Design the neck that joins the inlet of an ultra-high-vacuum pump to its body. Gas flows through it, and replacement internals measuring 99.3 mm across corners pass down it.

Measured from the inlet face:
- The inlet ring, bore 104 mm, meets the neck at 8 mm.
- The body's front plate is 3 mm thick, with its inner face at 86 mm. Ring and plate are cut to suit your outside size.
- A side port enters square to the neck at 51 mm; its stub is 18.9 mm across.

Sixteen M8 inlet bolts sit on a 130.3 mm circle, and a ring spanner needs 11 mm from each bolt's axis to the neck. The pump weighs about 26 kg, with its centre of mass at 186 mm, and may hang from the inlet. Outside is air at 1 bar, also during baking at 250 °C. Yearly need: 300.

Two limits choose the tube. The internals need more than 99.3 mm inside, and the spanner needs 11 mm outside. Stock 304L tube of 108 × 2 mm meets both: its 104 mm bore continues the inlet ring's without a step and leaves 4.7 mm for the internals, and 65.15 − 54 = 11.15 mm remains to each bolt's axis.

The 2 mm wall is lightly loaded. Hanging gives 26 × 9.81 × 0.178 = 45 N·m at the inlet ring, and 45,000 / (π × 53² × 2) = 2.5 MPa. Air pressure adds 0.1 × 54 / 2 = 2.7 MPa around the tube.

So the part is a sawn length of 78 mm, from the ring to the inner face of the front plate, where it ends flush and leaves no edge to catch the internals. One 19 mm hole, drilled in a jig 43 mm from the front end, takes the port's stub with 0.1 mm of play for welding.

The model, in CadQuery:

```python
"""Neck."""

import cadquery as cq

NECK_D = 108  # the usual CF100 tube leaves 11 from each bolt's axis for washer and ring spanner
BOX_Y = 86
NECK_WALL = 2
NECK_Y = 8
PORT_Y = 51
PORT_D = 19

neck = (
    cq.Workplane("XY")
    .workplane(offset=NECK_Y)
    .circle(NECK_D / 2)
    .circle(NECK_D / 2 - NECK_WALL)
    .extrude(BOX_Y - NECK_Y)
)
port = cq.Workplane("YZ").center(0, PORT_Y).circle(PORT_D / 2).extrude(-NECK_D)

result = neck.cut(port)
```
